A servo motor's shaft seal, 15 x 25 x 4, needs a carrier that comes off from the front when the seal is worn. With the motor's mounting face as zero and rearward positive, the seal lies from 0 to 4 mm on a 15 mm shaft. The shield offers a recess 46.9 mm across at its floor, which is at 3.5 mm, and a 30.5 mm bore from there to 6 mm. A circlip turns from 5 mm on, within 22 mm diameter. Three M2 screws with 4 mm heads, on a 42 mm circle, pass through the carrier and pull a bearing clamp behind the shield. Nothing may stand further forward than -3 mm. The place sees splashes and about 100 °C, and 30,000 carriers are used a year.

The seal must run true to the shaft, so the carrier centres itself on a turned spigot of 30.47 mm in the shield's 30.5 mm bore. Spigot, rim seat and the whole bore, 25 mm at the seal, are turned in one chucking. Apart from three drilled holes, the rest is left as cast in A380 and painted.

A front lip from -1 to 0 mm, with a 19.5 mm hole, stops the seal and leaves 2.2 mm round the shaft. The seal is pressed in from behind, helped by a lead-in over the last millimetre of the bore.

The 36 mm boss gives the seal a stiff wall. Outside it, a rim 1.5 mm thick and 46.6 mm across takes the screws. Their heads clear the fillet at the boss's foot by about 0.3 mm and stay behind the mounting face. The 2.2 mm holes fit the screws closely. The rim has no gasket, so flange sealant between it and the recess floor, laid round each screw hole too, keeps splashes from passing outside the seal. The clamp bears on the bearing and stands clear of the shield, so water that passed a screw's head would enter the motor ahead of the thread; the same sealant therefore goes under each head. A sealing compound locks and closes the screws' threads in the clamp. Both are renewed each time the carrier comes off.

The spigot ends at 5 mm, and its opening is wider than the circlip.

CAD program (build123d, mm):

```python
"""Seal cover."""

from functools import cache
from math import cos, radians, sin, tan
from build123d import *

STOCK = 0.5  # on cast faces that are machined
LEAD_IN = 0.5
RECESS_D, RECESS_Y = 47.5, 2
BOSS_D, BOSS_Y, BOSS_HOLE_D = 36, -1, 19.5
SEAL_COVER_D, SEAL_COVER_T, SEAL_COVER_SPIGOT_L = 46.6, 1.5, 1.5
FLOOR_Y = RECESS_Y + SEAL_COVER_T
SPIGOT_PLAY = 0.03
CLOSE_M2 = 2.2
SEAL_D = 25
SEAL_Y = 0
RELIEF_D = 30.5
RETAINER_PCD = 42
RETAINER_SCREWS = 3


def slope(length, angle):
    return length * tan(radians(angle))


def turned(point, angle):
    x, y = point
    return x * cos(radians(angle)) - y * sin(radians(angle)), x * sin(radians(angle)) + y * cos(radians(angle))


def pattern(point, count):
    """The point, repeated evenly round the axis."""
    return [turned(point, 360 * k / count) for k in range(count)]


RETAINER_HOLES = pattern((RETAINER_PCD / 2, 0), RETAINER_SCREWS)


def outline(corners, plane=Plane.XY):
    """A sketch through corners (x, y) or (x, y, radius)."""
    with BuildSketch(plane) as sketch:
        Polygon(*[corner[:2] for corner in corners], align=None)
        for x, y, radius in [corner for corner in corners if len(corner) == 3]:
            fillet(sketch.vertices().sort_by_distance((x, y, 0))[0], radius)
    return sketch.sketch


def half_section(corners):
    """Half a section through the axis, as (radius, z), to be revolved."""
    return outline(corners, Plane.XZ)


SEAL_COVER_END, SEAL_COVER_R = FLOOR_Y + SEAL_COVER_SPIGOT_L, (RELIEF_D - SPIGOT_PLAY) / 2
SEAL_COVER_SPIGOT = [(SEAL_COVER_R - 0.3, SEAL_COVER_END), (SEAL_COVER_R, SEAL_COVER_END - 0.3), (SEAL_COVER_R, FLOOR_Y), (RECESS_D / 2, FLOOR_Y)]
SEAL_COVER_BORE = [(SEAL_D / 2 + LEAD_IN, SEAL_COVER_END), (SEAL_D / 2, SEAL_COVER_END - 2 * LEAD_IN), (SEAL_D / 2, SEAL_Y), (BOSS_HOLE_D / 2, SEAL_Y), (BOSS_HOLE_D / 2, BOSS_Y)]


def outside_of(contour):
    """What the lathe takes off an outside contour that starts at the free end."""
    return half_section([*contour, (contour[-1][0], contour[0][1])])


def inside_of(contour):
    return half_section([*contour, (0, contour[-1][1]), (0, contour[0][1])])


def cored(steps):
    """The cored, drafted hole for bores (diameter, from, to) that open toward +z."""
    return inside_of([point for d, low, high in steps for point in ((d / 2 - 0.3 - slope(high - low, 3), low), (d / 2 - 0.3, high))])


@cache
def seal_cover_casting():
    """The die parts at the back of its rim."""
    back = FLOOR_Y + STOCK
    with BuildPart() as casting:
        revolve(half_section([
            (0, BOSS_Y), (BOSS_D / 2 - 0.2, BOSS_Y, 1), (BOSS_D / 2 + 0.2, RECESS_Y, 0.6), (SEAL_COVER_D / 2 - 0.1, RECESS_Y), (SEAL_COVER_D / 2, back),
            (SEAL_COVER_R + STOCK, back), (SEAL_COVER_R + STOCK - 0.1, SEAL_COVER_END), (0, SEAL_COVER_END),
        ]))
        revolve(cored([(BOSS_HOLE_D, BOSS_Y, SEAL_Y + STOCK), (SEAL_D, SEAL_Y + STOCK, SEAL_COVER_END)]), mode=Mode.SUBTRACT)
    return casting.part


with BuildPart() as cover:
    add(seal_cover_casting())
    revolve(outside_of(SEAL_COVER_SPIGOT), mode=Mode.SUBTRACT)
    revolve(inside_of(SEAL_COVER_BORE), mode=Mode.SUBTRACT)
    with Locations(*RETAINER_HOLES):
        Hole(CLOSE_M2 / 2)

result = cover.part
```
